At the tail of a pipe robot, a shaft coupling turns inside a fixed housing. A still part is wanted between it and the drive unit's casing.

Distances rearward from the tail bearing's rear face, in mm.

- Bearing: 21 outside; it must be held in its seat, a 20.99 bore that runs on to 4.5.
- Coupling: 15 wide, 27.5 long, up to 2,900 rpm. It has set screws at 6.5, 11.7, 18.5 and 24, in two rows 90° apart, which crews turn with a 2 mm hexagon key.
- A screwed cap surrounds everything: bore 18, shoulder at 32.
- The casing is held by a horseshoe key, 17.7 wide and 2 thick, with a gap of 11.7. The key lies against the cap's shoulder and must neither turn nor sink forward when the casing is pushed with 200 N.
- Wet service; 150 a year.

Between a 15 mm coupling and an 18 mm cap there is room only for a thin tube. It gets a 15.6 mm bore and 17.9 mm outside: 0.3 mm of air round the coupling and 1.15 mm of wall. Stainless 303 turns well and suits the wet.

Its foot widens to 21.04 mm and is pressed in behind the bearing, which it holds. A 1.4 mm chamfer inside the foot lets it bear on the bearing's outer ring.

The rear end, at 29.8 mm, seats the key with 0.2 mm of play under the cap. A push of 200 N on the key's seat of some 40 mm² is about 5 MPa. On one side a tooth 11.5 mm wide stands 2 mm higher, in the key's gap, and stops it turning. The end is milled back round that tooth.

Eight holes of 2.8 mm let the hexagon key reach the coupling's screws without removing the sleeve.

The model, in build123d:

```python
"""Adapter sleeve. Pressed in behind the tail bearing, which it holds. It stands still round the coupling, and seats the casing key, in whose gap its tooth stands.
z runs rearward, and the bearing's rear face lies at z = 550.5"""

from math import cos, radians, sin, tan
from typing import NamedTuple
from build123d import *

BUSH_PRESS = 0.04
COARSE = {2.5: 0.45, 3: 0.5, 4: 0.7, 5: 0.8, 6: 1}
POINT = 140
ADAPTER_END = 586
ADAPTER_THREAD_END = 555
CAP_BORE = 18
CAP_LIP = 3.5
KEY_T = 2
KEY_GAP = 11.7
KEY_PLAY = 0.2
TAIL_BEARING, TAIL_BEARING_AT = (12, 21, 5), 545.5  # 6801
COUPLING_AT = TAIL_BEARING_AT + TAIL_BEARING[2]
SET_ANGLES = (45, 135)
COUPLING_SCREWS = [(y, a) for y in (6.5, 11.7, 18.5, 24) for a in SET_ANGLES]
SEAT_BORE, KEY_HOLE_D, SEAT_TOOTH_W = 15.6, 2.8, KEY_GAP - KEY_PLAY  # of the adapter's sleeve


class Drilling(NamedTuple):
    """A hole from its mouth along a direction. kind: drill, flat (flat bottom), ream, bore, tap or sink."""
    kind: str
    at: tuple
    along: tuple
    d: float
    depth: float
    through: bool = False
    fine: float = 0
    point: float = POINT

    @property
    def pitch(self):
        return self.fine or COARSE[self.d]


def polar(r, angle):
    return r * cos(radians(angle)), r * sin(radians(angle))


def outline(*corners):
    """A closed outline of corners (u, v), or (u, v, size) with a chamfer, or a radius if the size is negative."""
    with BuildSketch() as sketch:
        Polygon(*[c[:2] for c in corners], align=None)
        for u, v, size in (c for c in corners if len(c) > 2):
            corner = sketch.vertices().sort_by_distance((u, v, 0))[0]
            chamfer(corner, size) if size > 0 else fillet(corner, -size)
    face = sketch.face()
    return face if face.normal_at().Z > 0 else -face


def section(*corners):
    """Half the section of a round piece about z, from corners (diameter, z)."""
    return Plane.XZ * outline(*[(c[0] / 2, *c[1:]) for c in corners])


def holes(drillings):
    """What the drillings take away."""
    solids = []
    for h in drillings:
        core = h.d - h.pitch if h.kind == "tap" else h.d
        tip = core / 2 / tan(radians(h.point / 2))
        if h.kind == "sink":
            rows = [(h.d, 0), (h.d - 4, 2), (0, 2)]
        elif h.through or h.kind in ("flat", "bore"):
            rows = [(h.d, 0), (h.d, h.depth), (0, h.depth)]
        elif h.kind == "ream":
            rows = [(h.d, 0), (h.d, h.depth), (h.d - 0.2, h.depth), (h.d - 0.2, h.depth + 0.6), (0, h.depth + 0.6)]
        elif h.kind == "tap":
            rows = [(h.d, 0), (h.d, h.depth), (core, h.depth), (core, h.depth + 2 * h.pitch), (0, h.depth + 2 * h.pitch + tip)]
        else:
            rows = [(h.d, 0), (h.d, h.depth), (0, h.depth + tip)]
        solids.append(Plane(h.at, z_dir=h.along) * Solid.revolve(section((0, 0), *rows), 360, Axis.Z))
    return solids


CAP_SHOULDER = ADAPTER_END - CAP_LIP
SEAT_END = CAP_SHOULDER - KEY_T - KEY_PLAY
SEAT_TOOTH_END = CAP_SHOULDER - KEY_PLAY
KEY_HOLES = [Drilling("drill", (*polar(CAP_BORE / 2, a), COUPLING_AT + z), (*polar(-1, a), 0), KEY_HOLE_D, 3, True) for z, a in COUPLING_SCREWS]

foot, d = TAIL_BEARING[1] + BUSH_PRESS, CAP_BORE - 0.1
with BuildPart() as sleeve:
    revolve(section((SEAT_BORE, COUPLING_AT, 1.4), (foot, COUPLING_AT, 0.3), (foot, ADAPTER_THREAD_END), (d, ADAPTER_THREAD_END), (d, SEAT_TOOTH_END, 0.3), (SEAT_BORE, SEAT_TOOTH_END)), Axis.Z)
    with BuildSketch(Plane.XY.offset(SEAT_END)):
        Circle(CAP_BORE)
        Rectangle(SEAT_TOOTH_W, CAP_BORE, align=(Align.CENTER, Align.MAX), mode=Mode.SUBTRACT)
    extrude(amount=KEY_T, mode=Mode.SUBTRACT)
    add(holes(KEY_HOLES), mode=Mode.SUBTRACT)

result = sleeve.part
```
